When the thruster runs astern, its rotor tries to leave the motor backwards with 61 N. A collar on the shaft's front end must hold it against a polymer bush, turning with the shaft at up to 4,600 rpm.

Datum is the bush's front face, a flange 11 mm across with a 5 mm bore, chamfered by 0.3 mm. The shaft is 4.9 mm across and ends 6.7 mm ahead of the datum. It has a notch 0.7 mm deep and 4.5 mm long, centred 3.2 mm ahead. The assembler sets 0.2 mm of end float with a feeler and then locks the collar. Dealers must be able to take it off again. A lid with a 12 mm bore is later passed over the collar. It stands in sea water. We need 4,000 a year.

I turn the collar from 316 stainless, because it rubs on a wet bush and has no coating to lose. Its thrust face and bore are cut in one chucking, so the face runs square to the shaft.

The 4.93 mm bore gives 0.03 mm of clearance, enough to slide the collar while the float is set. One radial M3 set screw then locks it in the notch.

The outside follows from that screw. The notch's floor is 1.75 mm from the axis, so a screw 4 mm long ends at 5.75 mm. A diameter of 11.6 mm just covers the middle of its end. The end's rim, 1.5 mm to the side, reaches up to 5.94 mm from the axis, so it stands up to 0.14 mm proud of the round collar, but still passes the lid's 12 mm bore. The thread has about 3.3 mm of metal.

That diameter also covers the flange. The 61 N act on about 70 mm², or 0.9 MPa. The length of 6 mm puts the screw in the middle, over the notch.

The model, in CadQuery:

```python
"""Shaft collar. Its origin is the thrust face, 0.2 mm ahead of the bush's front face; +z points ahead, away from the bush."""

import cadquery as cq

LEAD = 0.3
M3 = 3
COLLAR_D = 11.6
COLLAR_BORE = 4.93
COLLAR_L = 6


def make_collar():
    collar = (
        cq.Workplane("XY")
        .circle(COLLAR_D / 2)
        .circle(COLLAR_BORE / 2)
        .extrude(COLLAR_L)
        .edges("%CIRCLE")
        .chamfer(LEAD)
    )
    screw_hole = (
        cq.Workplane("YZ", origin=(0, 0, COLLAR_L / 2))
        .circle(M3 / 2)
        .extrude(COLLAR_D / 2)
    )
    return collar.cut(screw_hole)


result = make_collar()
```
